- Joins a rod end to the lever of a rover's suspension arm.
- The lever is ASA plate, 10 mm thick, with a 10 mm bore. Datum: its outer face. The inner face has a spot face 17 mm wide and 0.5 mm deep.
- The rod end's ball is 7 mm wide with a 4 mm bore, and its centre lies 7 mm outside the datum. The eye round it is 14 mm across and 5.25 mm wide, and must tilt a few degrees. Its neck is 7.8 mm thick and leaves it parallel to the plate.
- The rod pulls or pushes with 500 N, parallel to the plate.
- The joint must stay tight although the plastic creeps. Outdoor use; 20 needed yearly.

A screw clamped straight on to ASA would loosen as the plastic creeps, so this post puts metal through the plate. Its 9.96 mm pilot fills the bore and spreads 500 N over the plate's thickness, about 6 MPa on average. The pilot ends 0.05 mm below the spot face: the washer nips the plastic by that much, then seats on metal.

Outside, a 16 mm flange, 2 mm thick, resists tipping. A 7 mm nose stands 1.5 mm beyond it and meets the ball 3.5 mm from the plate, which leaves the eye 2.4 mm from the flange. The thicker neck passes the flange's rim with 1.1 mm to spare, and so sets the tilt: about 7.6 degrees, which is enough.

One M4 bolt runs right through a 4.1 mm bore, so the post has no thread. At the nose's root the bending is 500 × 5 = 2,500 N mm, or 84 MPa, which is light work for 7075. It is turned and drilled from bar.

The part in OpenSCAD (millimetres):

```openscad
// Horn post. z = 0 is the face of the flange; the ball is bolted on to the nose.

$fn = 96;

PLATE = 10;
NIP = 0.05;
SPOT_DEEP = 0.5;
PILOT_PLAY = 0.04;
PILOT_SHORT = SPOT_DEEP + NIP;
LEAD_IN = 0.5;
POST_FLANGE_T = 2;
HORN_SEAT = 10;
HORN_FLANGE_D = 16;
HORN_NOSE_D = 7;
HORN_POST_H = 3.5;
HORN_BORE = 4.1;  // the link's bolt goes right through

// A round piece from its half section, given as [diameter, z].
module turned(profile) {
    rotate_extrude()
        polygon([for (p = profile) [p[0] / 2, p[1]]]);
}

HORN_PILOT_D = HORN_SEAT - PILOT_PLAY;

end = PILOT_SHORT - PLATE;

turned([
    [HORN_BORE, end],
    [HORN_PILOT_D - 2 * LEAD_IN, end],
    [HORN_PILOT_D, end + LEAD_IN],
    [HORN_PILOT_D, 0],
    [HORN_FLANGE_D, 0],
    [HORN_FLANGE_D, POST_FLANGE_T],
    [HORN_NOSE_D, POST_FLANGE_T],
    [HORN_NOSE_D, HORN_POST_H],
    [HORN_BORE, HORN_POST_H]
]);
```
